Inside a robot's dirty-water tank, a drain pipe sticks out of its socket, and this part stops it from being pulled out when someone tugs the hose with 100 N. The pipe is 36 mm in diameter and has a groove of 32 mm diameter, 3.2 mm wide, just beyond the socket's end; the socket is 44 mm outside. From the pipe's axis, the tank's front wall is 23 mm ahead and its floor 28 mm below. The part is fitted and removed by hand, without tools, at arm's length through the tank's top, and goes on from above and behind at 45 degrees. Detergent and dirty water surround it; 120 are needed a year.

Fitting by feel decides the shape. A spring-steel circlip would need pliers, so I make an open ring that snaps on sideways, with a tab and an 18 mm finger hole on the side of the hand.

The ring is 3 mm thick for the 3.2 mm groove and has a bore of 32.3. Its mouth is 30.5 wide, so each jaw yields 0.75 mm on the way over the groove's 32 and then holds. Ahead of the mouth the jaws flare, to find the pipe. The outside is 42, and the wall at 23 sets it. A ring of 46 would bear across the full width of the socket's end. The flare cuts the ring away straight ahead, but with the clip at 45 degrees the tip of one jaw would still reach 22.9. A gap of 0.1 is less than the clip's play on the pipe, and far less than a rotationally moulded wall strays, so such a clip might not seat. At 42 the ring keeps 2 mm from the wall however the clip turns, and it still bears on nearly 3 mm of the socket's width, which carries the 100 N at less than 1 MPa.

PA12 is tough enough to snap repeatedly and stands detergent. At 120 a year I have it printed from powder, which needs no mould.

CAD program (CadQuery, mm):

```python
"""Drain clip. The origin lies on the pipe's axis; the tab points along +x, which in the tank is up and to the rear at 45 degrees."""

import cadquery as cq

DRAIN_CLIP = (-27.4, -24.2)
DRAIN_GROOVE = 32

r, t = DRAIN_GROOVE / 2, DRAIN_CLIP[1] - DRAIN_CLIP[0] - 0.2

tab = cq.Workplane("XY").box(52, 26, t, centered=(False, True, False)).edges("|Z and >X").fillet(12)
mouth = (
    cq.Workplane("XY")
    .polyline([
        (0, r - 0.75), (-7, r - 0.75), (-26, r + 6),
        (-26, -r - 6), (-7, -r + 0.75), (0, -r + 0.75),
    ])
    .close()
    .extrude(t)
)

clip = (
    cq.Workplane("XY")
    .circle((DRAIN_GROOVE + 10) / 2)  # it keeps 2 from the tank's front wall
    .extrude(t)
    .union(tab)
    .cut(cq.Workplane("XY").circle((DRAIN_GROOVE + 0.3) / 2).extrude(t))
    .cut(mouth)
    .cut(cq.Workplane("XY").center(39, 0).circle(18 / 2).extrude(t))
)

result = clip
```
